A conveyor belt 1150 mm wide slides over this bed toward its drive roller, and 200 beds are needed a year. Measured from the conveyor's middle and the tops of its side rails, the 82 mm rollers, crowned to 81.2 mm at their ends, have their axes 740 mm out and 39.5 mm down, the tail roller can shift 10 mm inward and 20 mm outward, slotted 40 mm cross members lie level with the rails at 190 and 570 mm each way, the rails' inner faces stand at 620 mm, guide rails begin at 630 mm, and idler brackets stand on the side rails from 686 mm along. The bed must bear a hand's 100 N, keep spilt cleaning fluid from running down inside the rails, keep a 12 mm finger out of the nips on top, and let two M12 sensors with 17 mm nuts lift out, 615 mm along each way and 606 mm to the front. Each sensor hangs in a 52 x 22 mm plate, which covers its opening and is held by two M5 screws, 38 mm apart, in clinch nuts under the bed.

The belt's underside runs 1.5 mm above the rails, so 1.5 mm sheet laid on rails and members brings the bed level with the rollers. It is galvanised, as the belt would rub paint off. Across the 340 mm between members, 100 N presses it down about 0.185 x 100 x 340² / (210 000 x 1.5³) = 3 mm.

The ends fold down by 12 mm, so the belt meets a rounded edge. Beside the folds the corners run on flat as nip fillers. At the drive roller, where the belt runs in, they come within 2 mm of it and reach 25 mm under the belt's edges. At the tail roller they stop 3.7 mm away, so that it can still shift inward. Set its full 20 mm outward, though, it would stand 15.6 mm from them and let a 12 mm finger in. So the take-up's designer is asked for a sleeve of 8.4 x 14 x 20 mm on each M8 take-up screw, in the 30 mm between the roller's block and the plate on the rail's end. It stops the roller at 10 mm outward, where the gap is 9 mm, and the fillers are drawn for that travel. The take-up still lacks these sleeves, and until both are in, the roller can be set too far out and the bed misses this need, so they must be fitted before a bed goes into use. Those 10 mm still stretch the 3.2 m belt by 0.6 %.

The long edges lap 8 mm onto the rails against spills, and end before the idler brackets. Eight screws sit 606 mm out, clear of the belt. The 21 mm sensor openings let the nuts through.

The model, in CadQuery:

```python
"""Slider bed. Both ends are folded down between the fillers. At the drive roller these reach in under the belt's edges.
The origin is the middle of the bed's top face, 1.5 above the side rails; the drive roller lies at -x (left), the front at -y."""

import cadquery as cq

CLEAR = {3: 3.4, 4: 4.5, 5: 5.5, 6: 6.6, 8: 9, 10: 11}
CLINCH_HOLE = {4: 5.4, 5: 6.4}
GRID = 40
FRAME_D = 1320
FACE_Y = FRAME_D / 2
INNER_Y = FACE_Y - GRID
BED_L, BED_W, BED_T, BED_FOLD = 1400, 1236, 1.5, 12
BED_LAP, BED_LAP_L = 8, 1368  # its edges lie on the side rails, so that what is spilt doesn't run down inside them
FILLERS, FILLER_RELIEF = {-1: (724, 550), 1: (720, 580)}, 2  # the bed's corners run on to this x, outside this y, and fill the nips at the left and the right roller
BED_MEMBER_XS = (-570, -190, 190, 570)
BED_SCREW_Y = 606
LIMIT_SCREWS = 38
LIMIT_OPENING = 21
LIMIT_X = 615
LIMIT_Y = 606
BOTH = (-1, 1)  # front and rear, or left and right


def plate(w, h, t, at=((0, 0),)):
    """Rectangular sheets with their outer face on z = 0."""
    return cq.Workplane("XY").pushPoints(at).rect(w, h).extrude(-t)


def folded(i, edge, t, depth, width):
    """Edge of a sheet of thickness t, folded to -z at x = i * edge; inside radius t."""
    return (
        cq.Workplane("XZ")
        .moveTo(i * (edge - 4 * t), 0)
        .lineTo(i * (edge - 2 * t), 0)
        .tangentArcPoint((i * 2 * t, -2 * t))
        .lineTo(i * edge, -depth)
        .lineTo(i * (edge - t), -depth)
        .lineTo(i * (edge - t), -2 * t)
        .tangentArcPoint((-i * t, t))
        .lineTo(i * (edge - 4 * t), -t)
        .close()
        .extrude(width / 2, both=True)
    )


BED_SCREWS = [(x, k * BED_SCREW_Y) for x in BED_MEMBER_XS for k in BOTH]
LIMIT_NUTS = [(i * LIMIT_X + k * LIMIT_SCREWS / 2, -LIMIT_Y) for i in BOTH for k in BOTH]

bed = plate(BED_L - 4 * BED_T, BED_W, BED_T)
for i, (_, y) in FILLERS.items():
    bed = bed.union(folded(i, BED_L / 2, BED_T, BED_FOLD, 2 * (y - FILLER_RELIEF)))
bed = bed.union(plate(BED_LAP_L, 2 * (INNER_Y + BED_LAP), BED_T))
for i, (x, y) in FILLERS.items():
    bed = bed.union(plate(x, BED_W / 2 - y, BED_T, [(i * x / 2, k * (BED_W / 2 + y) / 2) for k in BOTH]))

bed = bed.pushPoints(BED_SCREWS).hole(CLEAR[6])
bed = bed.pushPoints([(k * LIMIT_X, -LIMIT_Y) for k in BOTH]).hole(LIMIT_OPENING)
bed = bed.pushPoints(LIMIT_NUTS).hole(CLINCH_HOLE[5])

result = bed
```
